Each of two storage drums is indexed by a crank, and a motor pinion turns that crank's shaft through one reduction. Design the large gear; two are made a year.

- Reduction 6:1, from a 20-tooth pinion of module 1, 20 degree pressure angle and 6 mm face.
- Shaft centres: 70 mm.
- The gear sits on a 10 mm shaft that has a flat 0.5 mm deep and 10 mm long, starting at the gear's inner face. It must come off again for service.
- Torque at the shaft: 3 N m rated, 5.8 N m peak.
- Speed: 7.5 rev/min, in steps.
- From the gear's outer face to the next bearing there is 19.5 mm along the shaft.
- It runs indoors, open and lightly greased, and its weight hangs high in the tower.

The ratio and the pinion fix 120 teeth of module 1, which gives 122 mm over the tips. At 5.8 N m the tooth force is 5.8 / 0.06 = 97 N. Over a 6 mm face, with a form factor near 0.45, that is about 36 MPa in bending, which free-cutting brass carries easily. Brass also turns and hobs quickly and runs well with little grease.

A solid disc would weigh about 580 g, which is wasteful so high up. Six 32 mm windows on a 36 mm radius take out some 245 g. They leave 4 mm between neighbours and nearly 7 mm under the tooth roots.

A hub 24 mm in diameter and 10 mm long stands on one side, with an M4 set screw that bears on the shaft's flat. The whole gear is 16 mm long, so it clears the bearing by 3.5 mm. The blank is turned and bored first, then hobbed from that bore, so that the teeth run true.

The model, in FreeCAD:

```python
"""Tier gear."""

import math
import FreeCAD as App
import Part
from FreeCAD import Vector


def polar(radius, degrees):
    return Vector(radius * math.cos(math.radians(degrees)), radius * math.sin(math.radians(degrees)), 0)


def ring_of(radius, count, start=0):
    return [polar(radius, start + 360 * k / count) for k in range(count)]


SIDES = (-1, 1)
M4 = 4
LEAD_IN = 0.4
MODULE = 1
BACKLASH = 0.1
FACE = 6
GEAR_TEETH = 120
HUB = 10
SHAFT_BODY = 10


def bore(part, d, depth, points, along=Vector(0, 0, -1)):
    """Holes that start at the points and go along that way."""
    return part.cut([Part.makeCylinder(d / 2, depth, p, along) for p in points])


def boss(part, d, height, points, along=Vector(0, 0, 1)):
    return part.fuse([Part.makeCylinder(d / 2, height, p, along) for p in points]).removeSplitter()


def lead_in(part, d, points, along=Vector(0, 0, -1)):
    """Chamfers at the mouths of seats and bores."""
    return part.cut([Part.makeCone(d / 2 + LEAD_IN, d / 2 - LEAD_IN, 2 * LEAD_IN, p, along) for p in points])


def level(points, z):
    return [Vector(p.x, p.y, z) for p in points]


def gear_outline(teeth):
    """Involute teeth at 20 degrees, the first one on +x."""
    pitch = MODULE * teeth / 2
    base, tip, root = pitch * math.cos(math.radians(20)), pitch + MODULE, pitch - 1.25 * MODULE

    def involute(r):
        a = math.acos(min(base / r, 1))
        return math.degrees(math.tan(a) - a)

    def half(r):
        return math.degrees((math.pi * MODULE / 2 - BACKLASH) / (2 * pitch)) + involute(pitch) - involute(r)

    edges = []
    for a in (360 * k / teeth for k in range(teeth)):
        rise, fall = ([polar(r, a + s * half(r)) for r in (root, pitch, tip)] for s in SIDES)
        edges += [
            Part.Arc(*rise).toShape(),
            Part.LineSegment(rise[2], fall[2]).toShape(),
            Part.Arc(*fall[::-1]).toShape(),
            Part.LineSegment(fall[0], polar(root, a + 360 / teeth - half(root))).toShape(),
        ]
    return Part.Face(Part.Wire(edges))


GEAR_HUB = 24
GEAR_WINDOW = 32
GEAR_WINDOWS = ring_of(36, 6, 30)

gear = gear_outline(GEAR_TEETH).extrude(Vector(0, 0, FACE))
gear = boss(gear, GEAR_HUB, HUB, [Vector(0, 0, FACE)])
gear = bore(gear, SHAFT_BODY, FACE + HUB, [Vector(0, 0, FACE + HUB)])
gear = lead_in(gear, SHAFT_BODY, [Vector(0, 0, 0)], Vector(0, 0, 1))
gear = bore(gear, GEAR_WINDOW, FACE, level(GEAR_WINDOWS, FACE))
gear = bore(gear, M4, GEAR_HUB / 2, [Vector(GEAR_HUB / 2, 0, FACE + HUB / 2)], Vector(-1, 0, 0))

result = gear
Part.show(result)
```
